Please draw the wheel that turns a lift chain over the top of a stacker's moving mast.

- **Chain:** leaf chain, 22.8 mm over its pins and 15 high. Its two strands hang 124 apart, centre to centre, and pull 10.7 kN each.
- **Sensor lead:** a 4 mm cable runs inboard of the chain, travels at the same rate, and must not be rubbed.
- **Bearing:** a full-complement roller bearing, whose turning outer ring is 68 in diameter and 37 wide.
- **Cheeks:** two fixed plates, 39 apart. From the outer one's inside face, the chain's middle is at 16 and the lead's at about 33.
- **Keeper:** a fixed 8 mm pin crosses above the wheel, 77 from its axis.

It turns slowly, in dust, many times a day. 400 a year.

The chain and the lead must bend about nearly the same radius, or the lead would slip and rub in its tread as the wheel turns. The chain's tread is at radius 55, which puts the chain's middle at 62.5. The lead's is at 60, which puts the lead at 62.

The chain tread is 24 wide for 22.8 of chain, and the lead's is 5.5. Rims at radius 66 stand 11 above the chain tread and still pass 7 under the keeper pin.

The whole is 36 wide, which leaves 1.5 to each cheek. The bore is 0.03 under the bearing's 68 for a press fit, with a 1 mm lead-in at each end. Between bore and chain tread lie 21 mm of steel, ample under 21.4 kN.

It is all round, so it is turned from C45 hollow bar, which saves boring out the middle. Tumbling then takes the sharp edges off the rims.

The part in build123d (millimetres):

```python
"""Sheave. The leaf chain runs on the wide tread, the cable of the fork sensors on the narrow one.
z = 0 is the face toward the outer cheek, 1.5 from it; z runs inboard."""

import math
from build123d import *

PRESS = 0.03
SHEAVE_R = 62
CHAIN_TREAD, CABLE_TREAD = (2.5, 26.5), (28.5, 34)  # across the sheave; a BL544 chain is 22.8 over its pins


def outline(*corners):
    """A face through corners (u, v) or (u, v, radius)."""
    points, runs = [Vector(c[0], c[1]) for c in corners], []
    for k, c in enumerate(corners):
        p = points[k]
        a, b = (points[k - 1] - p).normalized(), (points[(k + 1) % len(points)] - p).normalized()
        if len(c) > 2 and c[2]:
            half = math.acos(a.dot(b)) / 2
            runs.append((p + a * (c[2] / math.tan(half)), p + (a + b).normalized() * (c[2] / math.sin(half) - c[2]), p + b * (c[2] / math.tan(half))))
        else:
            runs.append((p,))
    edges = []
    for run, after in zip(runs, runs[1:] + runs[:1]):
        if len(run) == 3:
            edges.append(Edge.make_three_point_arc(*run))
        if (after[0] - run[-1]).length > 1e-6:
            edges.append(Edge.make_line(run[-1], after[0]))
    face = Face(Wire(edges))
    return face if face.normal_at().Z > 0 else -face


def turn(*profile):
    revolve(Plane.XZ * outline(*profile), Axis.Z)


rim, seat = SHEAVE_R + 4, (68 - PRESS) / 2
groove = lambda r, span: [(rim, span[0]), (r, span[0]), (r, span[1]), (rim, span[1])]
with BuildPart() as p:
    turn((35, 0), (rim, 0), *groove(SHEAVE_R - 7, CHAIN_TREAD), *groove(SHEAVE_R - 2, CABLE_TREAD), (rim, 36), (35, 36), (seat, 35), (seat, 1))

result = p.part
```
